A three-phase transformer core has a leg at each end, and both are the same part, so we need 600 a year. Each carries the flux of a 49-turn winding at 219 V and 50 Hz, at no more than 1.6 T.

The coil comes ready wound on a former with an opening of 102 x 142 mm and is lowered over the leg. After that the upper yoke is laid in. Coil and supports need 340 between the two yokes.

The yokes are 100 high and 140 deep. Their ends are cut at 45°, from the window's corner to the core's outer corner. They are laid up in books 2.5 thick, and in every second book the yoke stops 6 short of that line, so the leg has to reach further to meet it. Clamps on the yokes hold the whole core together. It runs warm, indoors, and its losses count against a 97% efficiency target.

At 1.6 T the winding needs 219 / (4.44 × 50 × 49 × 1.6) = 126 cm² of iron. The leg is 100 x 140 mm and about 96% steel, which gives 134 cm² and 1.5 T. It passes through the former with 1 mm on every side.

It is stacked from 0.3 mm strips of grain-oriented steel, eight to a book and 56 books deep. Thin strips keep eddy currents small, and the grain runs along the leg, the way the flux goes. At the ends the flux has to turn into the yoke, so the strips are cut at 45°, where it leaves one grain direction for the other.

The outer edge is 540 mm long. The inner edge is 340 mm in one book and 352 mm in the next. Each joint is therefore bridged by whole steel in the neighbouring books, and the flux needn't cross an open gap.

Straight shear cuts make every strip, with no die.

The part in build123d (millimetres):

```python
"""Outer leg."""

from build123d import *

LEG = 100
STACK = 140
WINDOW_H = 340
BOOK, STEP_LAP = 2.5, 6


def laminated(outline):
    """Books of mitred strips. In every other book the legs are a lap longer and the yokes shorter, so that they interleave."""
    with BuildPart() as stack:
        for k in range(round(STACK / BOOK)):
            with BuildSketch(Plane.XZ.offset(k * BOOK - STACK / 2)):
                Polygon(*dict.fromkeys(outline(k % 2 * STEP_LAP)), align=None)
        extrude(amount=BOOK)
    return stack.part


x, z = LEG / 2, WINDOW_H / 2

result = laminated(lambda lap: [(-x, z + lap), (-x, -z - lap), (x - lap, -z - LEG), (x, -z - LEG), (x, z + LEG), (x - lap, z + LEG)])
```
